- Connects two battery cells that lie end to end, plus to minus, with 10.8 mm between their end faces.
- Cells: 26.2 mm across; plus button 13 mm, 0.5 high. The can is at minus and wears a shrink sleeve; a self-adhesive card ring, 25 mm outside, 14 mm inside and 0.25 thick, covers its rim around the button.
- Current: 40 A at most, for about a minute and a half.
- From the cells' axis: a screw tube 6.4 mm across crosses the middle of the gap, vertically, 8 mm to one side. On the other side an insulating wall stands 13.2 mm away.
- A circuit board, 2 mm thick, has its top 14.9 mm below the axis. It reads the cell's voltage (milliamperes) through a 0.7×2 mm slot next to the plus end, 3 mm off the axis toward the insulating wall.
- It is easier to join to the cells while they lie side by side, before they are lined up.
- Two per module, so 60,000 a year.

Copper strip, nickel-plated, 24 x 0.35 mm: 40 / 8.4 = 4.8 A/mm². Pure nickel would give about four times the heat. At 0.35 mm the strip can still be laser-welded to a cell's can.

It is blanked flat, welded on two cells side by side, then folded into a U as they are lined up. The fold lies 12.5 mm from the axis, 0.75 mm short of the insulating wall, with 0.8 mm inside radii. The U opens toward the screw tube, which passes between the legs with 1.8 mm to spare on each side. The legs' ends are rounded to 12 mm and stay within the cells' faces. The plus leg reaches over the can's rim, 0.5 mm above it, and would short the cell if it touched: the card ring must be on before the link is welded. It leaves 0.25 mm under the leg.

A lead 1.3 mm wide runs down from the plus leg, through the board and 1.5 mm beyond. Being narrow, it takes solder quickly and carries little heat to the cell.

The model, in OpenSCAD:

```openscad
// Long link.

$fn = 96;

BOARD_T = 2;
LEAD_OUT = 1.5;
CELL_D = 26.2;
CELL_L = 65.2;
CELL_X = [84, 152.5, 228.5, 297];
CELL_LIFT = 1.8;
CELL_H = CELL_LIFT + CELL_D / 2;
LINK_T = 0.35;
LINK_W = 24;
LINK_R = 0.8;
LINK_FOLD = 12.5;
LONG_GAP = CELL_X[2] - CELL_X[1] - CELL_L;
SENSE_W = 1.3;
SENSE_Y = -3;
SENSE_L = CELL_H + BOARD_T + LEAD_OUT;

eps = 0.01;

module sense_lead() {
    translate([0, SENSE_Y - SENSE_W / 2, -SENSE_L])
        cube([LINK_T, SENSE_W, SENSE_L]);
}

module rounded_rect(size, r) {
    offset(r = r)
        offset(delta = -r)
            square(size, center = true);
}

module outline() {
    circle(d = LINK_W);
    translate([-LINK_W, -LINK_W / 2])
        square(LINK_W);
}

module link(gap) {
    middle = [gap / 2, LINK_W - LINK_FOLD, 0];

    intersection() {
        translate(middle)
            linear_extrude(LINK_W + 2 * eps, center = true)
                difference() {
                    rounded_rect([gap, 2 * LINK_W], LINK_R + LINK_T);
                    rounded_rect([gap - 2 * LINK_T, 2 * (LINK_W - LINK_T)], LINK_R);
                }
        translate([-eps, 0, 0])
            rotate([90, 0, 90])
                linear_extrude(gap + 2 * eps)
                    outline();
    }
    sense_lead();
}

link(LONG_GAP);
```
